A cover hides the weeding unit on a mower's nose. It is made as a right and a left half that meet on the centre plane; this is the right one. Positions are from the back face of the electronics case, on the centre plane, at the underside of the case's lid.
- Two M3 threads in the case's back face, 54 mm to the right, 13 and 25 mm down.
- Two 3 × 14 mm pins, half in each side, 12 and 66 mm ahead and 19 mm up.
- The lid carries a camera visor that rises to 16 mm, 90 mm ahead. The camera looks down and forward.
- A cutting head 51 mm across parks under the right end, its blade 80 mm ahead, 146 mm to the right and 66 mm down. It swings in from the front.
- Limits: 55 mm up, 205 mm to the right.
- Sun, rain and light knocks. 50 a year.

At some 360 mm across, the whole cover is wider than a common print bed, so each half is printed alone. PETG takes rain and light knocks. Years of sun make plain PETG brittle, so the filament must be a UV-stabilised grade. The half stands on its joint face, which comes off the bed flat and ready for glue.

The skin is 3.4 mm thick, with a wide round shoulder. Its top lies 26 mm above the datum, which clears the visor. The front and underside are cut away in one sweeping mouth, through which the head swings in and the camera looks out. Outside the mouth a leg runs down at the end.

Along the joint, inside the top, runs a flange 9 mm wide. It widens the glue face and has two 3.2 mm holes, 7.5 mm deep, for the pins that line up the halves.

A lug 7 mm thick hangs behind the case and takes both M3 screws from the rear, out of sight. A 5 mm gusset ties it to the roof, above the lid.

The part in CadQuery (millimetres):

```python
"""Hood right. x runs to the rear, y to the right and z up; the brief's datum lies at (-112, 0, 248)."""

import math
import cadquery as cq

HINGE_PIN = (3, 14)
HOOD_PLAN = [(-219, 0), (-216, 40), (-207, 80), (-194, 114), (-180, 141), (-160, 162), (-132, 175), (-95, 180), (-55, 181), (-10, 170), (30, 110), (45, 0)]
HOOD_TOP, HOOD_T, HOOD_SIDE, HOOD_NOSE, HOOD_TOE = 274, 3.4, (72, 64), (13, 13), 3.5  # the shoulders' width and height; how far the legs lean in
HOOD_REAR = [(-113, 0), (-108, 31), (-93, 65), (-75, 92), (-65, 116), (-65, 137), (-71, 153), (-82, 168), (-93, 178), (-104, 186)]
HOOD_APRON = [(-170, 240), (-111, 241), (-94, 243)]  # along the slanted side view, z
HOOD_MOUTH = [(-94, 243), (-80, 249), (-62, 254), (-44, 253), (-24, 248), (-3, 241), (18, 230), (32, 220), (37, 207), (34, 193), (25, 181), (12, 172), (-6, 164)]
HOOD_FOOT = [(-6, 160), (12, 160), (30, 164), (43, 173), (51, 184), (57, 200)]
CASE_TOP = 248
CASE_SCREWS = [(x, y) for x in (-147, -117) for y in (-54, 54)]
HOOD_LUG, HOOD_SCREWS, HOOD_PINS = ((-112, -105), (44, 64), 219), (223, 235), [(-178, 267), (-124, 267)]
CLEAR = {2.2: 2.6, 2.5: 2.9, 2.9: 3.4, 3: 3.4, 3.5: 4, 4: 4.5, 4.2: 4.8, 5: 5.5}


def block(x, y, z):
    """Feature: a box between these limits."""
    return cq.Workplane("XY").box(x[1] - x[0], y[1] - y[0], z[1] - z[0], centered=False).translate((x[0], y[0], z[0]))


def steps(a, b, count):
    return [a + (b - a) * (k / count) for k in range(count + 1)]


def stations(half, count):
    """Points at even steps along the right half of a plan outline, from nose to tail."""
    left = [(x, -y) for x, y in half[::-1]]
    line = cq.Edge.makeSpline([cq.Vector(x, y, 0) for x, y in [*left, *half[1:-1], *left]])
    between = [line.positionAt(t) for t in steps(1 / 3, 2 / 3, count)[1:-1]]
    return [cq.Vector(*half[0], 0), *between, cq.Vector(*half[-1], 0)]


def hood_body(wall):
    """The right half of the hood as a solid; with `wall`, the room in it."""
    rings, middle, width = [], -80, max(y for x, y in HOOD_PLAN)
    belt = HOOD_TOP - HOOD_SIDE[1]
    plan = stations(HOOD_PLAN, 20)
    for z in [*steps(150 - wall, belt, 7)[:-1], *(belt + (HOOD_SIDE[1] - wall) * math.sin(math.radians(a)) for a in steps(0, 90, 14))]:
        tuck = lambda w, h: wall + (w - wall) * (1 - math.sqrt(max(1 - (max(z - HOOD_TOP + h, 0) / (h - wall)) ** 2, 0))) + HOOD_TOE * (max(belt - z, 0) / 50) ** 2
        fx, fy = 1 - tuck(*HOOD_NOSE) / (middle - HOOD_PLAN[0][0]), 1 - tuck(*HOOD_SIDE) / width
        half = [cq.Vector(middle + (p.x - middle) * fx, p.y * fy, z) for p in plan]
        ways = [cq.Vector(0, (half[1] - half[0]).Length, 0), cq.Vector(0, -(half[-1] - half[-2]).Length, 0)]
        side = cq.Edge.makeSpline(half, tangents=ways, parameters=list(range(21)), scale=False)
        rings.append(cq.Wire.assembleEdges([side, cq.Edge.makeLine(half[-1], half[0])]))
    return cq.Solid.makeLoft(rings)


def hood_half():
    """The one-piece hood is wider than the printer's bed, so it is two bonded halves."""
    hood = cq.Workplane(obj=hood_body(0)).cut(cq.Workplane(obj=hood_body(HOOD_T)))

    rear_cut = (
        cq.Workplane("XY", origin=(0, 0, 140))
        .spline(HOOD_REAR, tangents=[(0, 1), (-0.8, 0.6)])
        .lineTo(HOOD_REAR[-1][0], 200)
        .lineTo(60, 200)
        .lineTo(60, -5)
        .lineTo(HOOD_REAR[0][0], -5)
        .close()
        .extrude(140)
    )
    hood = hood.cut(rear_cut)

    mouth = (
        cq.Workplane(cq.Plane(origin=(0, 0, 0), xDir=(1, 1, 0), normal=(1, -1, 0)))
        .polyline([HOOD_FOOT[-1], (90, 200), (90, 140), (HOOD_APRON[0][0], 140), *HOOD_APRON])
        .spline(HOOD_MOUTH)
        .radiusArc(HOOD_FOOT[0], -2.2)
        .spline(HOOD_FOOT)
        .close()
        .extrude(-300)
    )
    hood = hood.cut(mouth)

    (x0, x1), (y0, y1), foot = HOOD_LUG  # lug on the back of the case, with a gusset over its lid
    hood = hood.union(block((x0, x1), (y0, y1), (foot, HOOD_TOP - 1)))
    gusset = (
        cq.Workplane("XZ", origin=(0, y1, 0))
        .polyline([(x0 + 1, CASE_TOP + 4), (x0 + 1, HOOD_TOP - 1), (x0 - 58, HOOD_TOP - 1)])
        .close()
        .extrude(5)
    )
    hood = hood.union(gusset)
    screws = (
        cq.Workplane("YZ", origin=(x0, 0, 0))
        .pushPoints([(CASE_SCREWS[-1][1], z) for z in HOOD_SCREWS])
        .circle(CLEAR[3] / 2)
        .extrude(x1 - x0)
    )
    hood = hood.cut(screws)

    (front, z), (rear, z) = HOOD_PINS  # flange along the joint, in which two pins find the other half
    hood = hood.union(block((front - 5, rear + 5), (0, HINGE_PIN[1] / 2 + 2), (z - 4, HOOD_TOP - 1)))
    r = (HINGE_PIN[0] + 0.2) / 2
    pins = cq.Workplane("XZ").pushPoints(HOOD_PINS).circle(r).extrude(-(HINGE_PIN[1] / 2 + 0.5))
    hood = hood.cut(pins)
    for x, z in HOOD_PINS:
        lead_in = cq.Solid.makeCone(r + 0.3, r - 0.3, 0.6, cq.Vector(x, 0, z), cq.Vector(0, 1, 0))
        hood = hood.cut(cq.Workplane(obj=lead_in))
    return hood


result = hood_half()
```
